- Joins a robot hand to the robot's wrist adapter. Datum: the adapter's shoulder (height 0) and its axis; X toward the thumb, Y toward the back of the hand.
- Adapter: spigot 38 mm across, 7 mm high, with four radial M3 threads on the X and Y axes, 4 mm up.
- Hand's post: foot 26 mm wide in X, from Y −1.4 to −16.4, standing at height 10.5. Four M3 threads from below at X ±7, Y −5 and −12.6.
- Round circuit board on spacers that stand at height 11. M2 screws at X ±17.1, Y −13.4 and X ±17.3, Y 13.3. It sheds up to 5 W downward, through a soft thermal pad of 12 × 8 mm that is stuck on this part at X −8.7, Y 13, height 11.
- Plastic covers, 55 mm across with a 1.8 mm wall, end at height 8.
- Load: 78 N toward +Y, 207 mm up.
- Dry, indoors; 1,000 a year.

The push gives 78 × 0.197 = 15 N·m at the post's foot. The foot levers on its back edge, so each front screw pulls about 620 N, easy for an M3.

Nearly everything here is round, so it is turned from 6061, which also spreads the board's heat. The post's seat is then milled and the holes drilled in a jig.

A bore of 38 mm, 7.5 mm deep, takes the spigot. It is held to H7, 0 to 0.025 mm over, so that a spigot of 38 mm or just under slides in. Its floor is 3 mm thick under the post, and the four post screws are countersunk into it so that the spigot passes their heads. The outside is a 52.6 mm ring, 8 mm high, with the radial countersinks. Above it a 50.2 mm step stands inside the covers.

The post drops into a pocket 0.5 mm deep with 0.1 mm of play front to back. The pocket is longer than the foot, so the cutter's corner radii stay clear. The board's threads lie outside the bore and can run 4.5 mm deep. A 9 mm hole goes through the centre.

The part in FreeCAD (millimetres):

```python
"""Wrist flange."""

import FreeCAD as App
import Part
from FreeCAD import Vector

M2 = 2
M3 = 3
M3_CLEAR = 3.4
M2_CORE = 1.6
RUN_OUT = 1.2
SINK = {M2: 4.5, M3: 6.7}  # ISO 10642 heads
SEAT_PLAY = 0.1
EDGE = 0.4
FRAME_BACK = 1.4
TAIL_W = 26
POST_FRONT = 16.4
POST_SCREWS = [(x, y) for y in (-5, -12.6) for x in (7, -7)]
FLANGE_D, FLANGE_H, SPIGOT_D, FLANGE_TOP, POST_SEAT = 52.6, 8, 50.2, 11, 10.5
ADAPTER_D, ADAPTER_DEPTH, ADAPTER_SCREW_Z, ADAPTER_SINK = 38, 7.5, 4, 6.4  # for an adapter's 38 spigot, held by four M3
BOARD_SCREWS = [(side * x, y) for x, y in ((17.1, -13.4), (17.3, 13.3)) for side in (1, -1)]
PROUD = 0.5  # how far a countersink reaches out of the work


def oblong(x0, x1, y0, y1, r, z, height):
    """A block with rounded upright edges."""
    block = Part.makeBox(x1 - x0, y1 - y0, height, Vector(x0, y0, z))
    return block.makeFillet(r, [e for e in block.Edges if e.BoundBox.ZLength > height / 2])


def bore(at, d, z0, z1):
    """A blind hole from z0 down to z1."""
    return Part.makeCylinder(d / 2, z0 - z1, Vector(*at, z0), Vector(0, 0, -1))


def countersink(at, normal, size, clear, depth, head=None):
    """A countersunk hole that runs into the work against the normal."""
    head = head or SINK[size]
    sink = (head - clear) / 2
    cone = Part.makeCone(head / 2 + PROUD, clear / 2, sink + PROUD, at + normal * PROUD, normal * -1)
    shank = Part.makeCylinder(clear / 2, depth - sink, at - normal * sink, normal * -1)
    return cone.fuse(shank)


FLANGE_CENTRE, FLANGE_THREAD = 9, 4.5
FLANGE_PROFILE = [(FLANGE_CENTRE / 2, ADAPTER_DEPTH), (ADAPTER_D / 2, ADAPTER_DEPTH), (ADAPTER_D / 2, EDGE), (ADAPTER_D / 2 + EDGE, 0), (FLANGE_D / 2 - EDGE, 0), (FLANGE_D / 2, EDGE),
                  (FLANGE_D / 2, FLANGE_H), (SPIGOT_D / 2, FLANGE_H), (SPIGOT_D / 2, FLANGE_TOP - EDGE), (SPIGOT_D / 2 - EDGE, FLANGE_TOP), (FLANGE_CENTRE / 2, FLANGE_TOP)]

points = [Vector(x, 0, z) for x, z in FLANGE_PROFILE]
profile = Part.Face(Part.makePolygon(points + points[:1]))
part = profile.revolve(Vector(0, 0, 0), Vector(0, 0, 1), 360)

post_pocket = oblong(-TAIL_W / 2 - 2, TAIL_W / 2 + 2, -POST_FRONT - SEAT_PLAY / 2, -FRAME_BACK + SEAT_PLAY / 2, 2, POST_SEAT, 2)
part = part.cut(post_pocket)

for at in POST_SCREWS:
    part = part.cut(countersink(Vector(*at, ADAPTER_DEPTH), Vector(0, 0, -1), M3, M3_CLEAR, 4))

for way in (Vector(1, 0, 0), Vector(0, 1, 0), Vector(-1, 0, 0), Vector(0, -1, 0)):
    at = way * (FLANGE_D / 2) + Vector(0, 0, ADAPTER_SCREW_Z)
    part = part.cut(countersink(at, way, M3, M3_CLEAR, 9, ADAPTER_SINK))

for at in BOARD_SCREWS:
    part = part.cut(bore(at, M2, FLANGE_TOP, FLANGE_TOP - FLANGE_THREAD))
    part = part.cut(bore(at, M2_CORE, FLANGE_TOP, FLANGE_TOP - FLANGE_THREAD - RUN_OUT))

result = part
Part.show(result)
```
